This plate is the deck of a racing quadcopter: arms are clamped under it and the control boards stand on it. Measure from the body's centre, y toward the tail.

**From below**
- M3 screws at (±15, ±34) run on into 5 mm posts standing on the deck. Each pulls with up to 123 N.
- M3 screws at (±6.5, ±21) end here. Boards and a capacitor crowd the space above, so nobody can hold a nut there.
- Dowels of 2.5 mm at (±3, ±24.7) reach 1.5 mm into the plate.
- M3 screws for the boards at (±10, -8) and (±10, 12), heads underneath.

**At the nose**
- A camera 14 mm wide dips 0.5 mm below the deck's upper face, forward of y = -37.

Every gram counts. We build 300 a year.

The inner arm screws decide the material. Their nuts must be part of the plate, so clinch nuts are pressed into 4.25 mm holes, and the sheet has to flow into the nut's undercut. Aluminium 6061-T6 does that. At 2 mm thick the plate is laser-cut, and the holes for nuts and dowels are drilled in a jig.

The nut holes have a tolerance of +0.08/0: the shank of an M3 clinch nut can measure 4.22 mm, 0.02 mm too much for a 4.2 mm hole. Each dowel hole comes within 3.8 mm of a nut's centre, where 4.8 mm is the usual least, and pressing the nut could squeeze it out of round. So the dowel holes are drilled after the nuts are in.

Posts and board screws get plain 3.2 mm holes. Dowel holes are 2.6 mm with a 3.2 mm lead-in on the underside, where the dowels enter.

Between its corner ears the nose is cut back to y = -30.5, which clears the dipping camera. The tail has the same cut.

A window of 12 x 28 in the middle saves 1.8 g and still leaves 2.4 mm of metal beside each board screw. The waist is 30 mm wide, with 3.4 mm outside those holes.

CAD program (build123d, mm):

```python
"""Middle plate."""

from build123d import *

PLATE_T = 2
M3_HOLE = 3.2
POST_X, POST_Y = 15, 34
EAR_R = 4  # plate round each standoff screw
ROOT_X, ROOT_Y = 6.5, 21  # second screw of each arm
PRESS_NUT_HOLE = 4.25  # +0.08/0, for a shank of up to 4.22
DOWEL_X = 3
DOWEL_Y = 24.7
DOWEL_HOLE = 2.6  # drilled after the nuts are pressed in
DOWEL_MOUTH = 3.2
MIDDLE_WAIST = 15
NOSE_Y = 30.5  # the plate is cut back to here for the camera
DECK_WINDOW = (12, 28)
WINDOW_R = 3
STACK_Y, STACK_PITCH = 2, 20
CORNERS = [(-1, -1), (1, -1), (1, 1), (-1, 1)]
POSTS = [(sx * POST_X, sy * POST_Y) for sx, sy in CORNERS]
ROOTS = [(sx * ROOT_X, sy * ROOT_Y) for sx, sy in CORNERS]
DOWELS = [(sx * DOWEL_X, sy * DOWEL_Y) for sx, sy in CORNERS]
STACK_HOLES = [(sx * STACK_PITCH / 2, sy * STACK_PITCH / 2) for sx, sy in CORNERS]
STACK = [(x, y + STACK_Y) for x, y in STACK_HOLES]


def outline(corners):
    """A face through corners (x, y, radius)."""
    with BuildSketch() as sketch:
        Polygon(*[c[:2] for c in corners], align=None)
        for x, y, radius in corners:
            if radius:
                fillet(sketch.vertices().sort_by_distance((x, y, 0))[0], radius)
    return sketch.sketch


def both_sides(half):
    """Corners of the +x half, front to rear, and their mirror images."""
    return half + [(-x, y, r) for x, y, r in reversed(half) if x]


def four_ways(quarter):
    """Corners of the rear +x quarter, from the side to the rear, mirrored both ways."""
    return both_sides([(x, -y, r) for x, y, r in reversed(quarter) if y] + quarter)


def lower_plate_outline(waist):
    x, y = POST_X + EAR_R, POST_Y + EAR_R
    return outline(four_ways([(waist, ROOT_Y, 20), (x, POST_Y - EAR_R, 6), (x, y, 3.9), (POST_X - EAR_R, y, 3.9), (POST_X - EAR_R, NOSE_Y, 3)]))


with BuildPart() as plate:
    with BuildSketch():
        add(lower_plate_outline(MIDDLE_WAIST))
        with Locations((0, STACK_Y)):
            RectangleRounded(*DECK_WINDOW, WINDOW_R, mode=Mode.SUBTRACT)
    extrude(amount=PLATE_T)
    with Locations(*POSTS, *STACK):
        Hole(M3_HOLE / 2)
    with Locations(*ROOTS):
        Hole(PRESS_NUT_HOLE / 2)
    with Locations(*[Plane((x, y, 0), z_dir=(0, 0, -1)) for x, y in DOWELS]):
        CounterSinkHole(DOWEL_HOLE / 2, DOWEL_MOUTH / 2, counter_sink_angle=90)

result = plate.part
```
